- Pivot pin on each side of a small forklift's mast. The mast hangs on two of them and is set upright once, by shims at its foot; after that nothing moves.
- Datum: outer face of the mast's upright, and the pivot axis.
- Upright: weldable structural steel, with a 16 mm hole, 6 mm deep, drilled in line with the one opposite.
- Bearing block: bore 45 mm, from 7.5 to 42.5 mm out from the upright.
- During setting the mast may lean by 1° against the block, and sit 3 mm to either side.
- Load on each pin: 7 kN down and 9 kN toward the load, together 11.4 kN.
- Greased at assembly, indoors.
- 240 a year.

The pin must carry 11.4 kN and still forgive a welded mast. It is turned from S355 bar, which welds well to the upright's steel.

A 15.9 mm spigot enters the upright's hole and sets the position, so the weld doesn't have to. The 60 x 4 mm flange gives that weld a long run, and leaves 3.5 mm to the block for sideways error.

Only a 16 mm land, 44.7 mm in diameter, touches the bore. With 0.3 mm of play it can lean by 0.3 / 16, about 1°. A full-length fit would jam at that angle. Beside the land the pin drops to 44 mm.

The land sits in the middle of the block, 25 mm from the upright. Bending there is 11,400 x 25 / 8,360 = 34 MPa, and the pressure on the land 11,400 / (44.7 x 16) = 16 MPa, low for greased steel at rest. The outer end has an M10 thread.

CAD program (CadQuery, mm):

```python
"""Trunnion."""

import cadquery as cq

RAIL_X = 345
POST_T = 40
POST_X = RAIL_X - POST_T
MAST_X = 300
TRUNNION_D = 45
TRUNNION_PLAY, TRUNNION_LAND = 0.3, 16  # it bears on a short greased land, so it may lean 1 degree and slide 3.5 each way in its block
TRUNNION_FLANGE, TRUNNION_SPIGOT = (60, 4), (16, 6)  # the spigots' holes are drilled in line in the welded mast
BLOCK_T = 35
PITCH = {3: 0.5, 4: 0.7, 5: 0.8, 6: 1, 8: 1.25, 10: 1.5, 12: 1.75, 16: 2}


def tapped(body, d, depth, spot):
    """Blind tapped holes: the thread, and the tap drill four pitches deeper."""
    drill = round(d - PITCH[d] + 0.01, 1)
    thread = cq.Workplane("XY", origin=spot).circle(d / 2).extrude(-depth)
    tap_drill = cq.Workplane("XY", origin=spot).circle(drill / 2).extrude(-(depth + 4 * PITCH[d]))
    return body.cut(thread).cut(tap_drill)


def turned(*outline):
    """The half section of a round piece, as (diameter, z) corners."""
    return cq.Workplane("XZ").polyline([(d / 2, z) for d, z in outline]).close()


(flange, t), spigot, low = TRUNNION_FLANGE, TRUNNION_SPIGOT[0] - 0.1, 1 - TRUNNION_SPIGOT[1]
middle, land, neck = POST_X + POST_T / 2 - MAST_X, TRUNNION_D - TRUNNION_PLAY, TRUNNION_D - 1
first, last, end = middle - TRUNNION_LAND / 2, middle + TRUNNION_LAND / 2, middle + BLOCK_T / 2
trunnion = turned(
    (0, low), (spigot - 2, low), (spigot, low + 1), (spigot, 0), (flange, 0), (flange, t), (neck, t), (neck, first - 2), (land, first),
    (land, last), (neck, last + 2), (neck, end), (neck - 2, end + 1), (25, end + 1), (25, end - 1), (0, end - 1),
).revolve(360, (0, 0), (0, 1))
trunnion = tapped(trunnion, 10, 16, (0, 0, end - 1))

result = trunnion
```
